- A toy quadcopter holds its height by a small barometer chip on its circuit board. Light and gusts from the propellers upset the reading; this part keeps both off, while slow changes of air pressure must still get through.
- Datum: centre of the chip, on the board's upper face.
- Neighbours in plan: a switch 3.7 mm to one side, a locating peg 3.5 mm to the other, a socket 3.6 mm behind, the board's edge 3.0 mm in front.
- Height free above the board: about 12 mm.
- Load: its own weight, and shocks from falls of 1.5 m.
- The board runs at up to about 70 °C.
- Placed by hand; 200,000 a year.

Air has to pass, but slowly, and light not at all. Open-cell polyurethane foam in a dark colour does that; a moulded cover would need a vent, which lets gusts in again.

I make it a 5.0 mm square, 3.0 high, with corners rounded 0.5. Half of 5.0 is 2.5, so it stays 0.5 mm inside the board's edge and about 1 mm off the switch, peg and socket. That leaves room for hand placing. The height lets the foam give over the chip and still close round its sides.

It is die cut from sheet, the cheapest way to a plain block. Adhesive on the underside holds it, and has to leave the chip's vent free.

The model, in CadQuery:

```python
"""Barometer foam. Open-cell foam that keeps light and propeller wash off the barometer."""

import cadquery as cq

FOAM_W = 5.0
FOAM_H = 3.0
FOAM_R = 0.5
width = FOAM_W
length = FOAM_W
thickness = FOAM_H

foam = (
    cq.Workplane("XY")
    .rect(width, length)
    .extrude(thickness)
    .edges("|Z")
    .fillet(FOAM_R)
)

result = foam
```
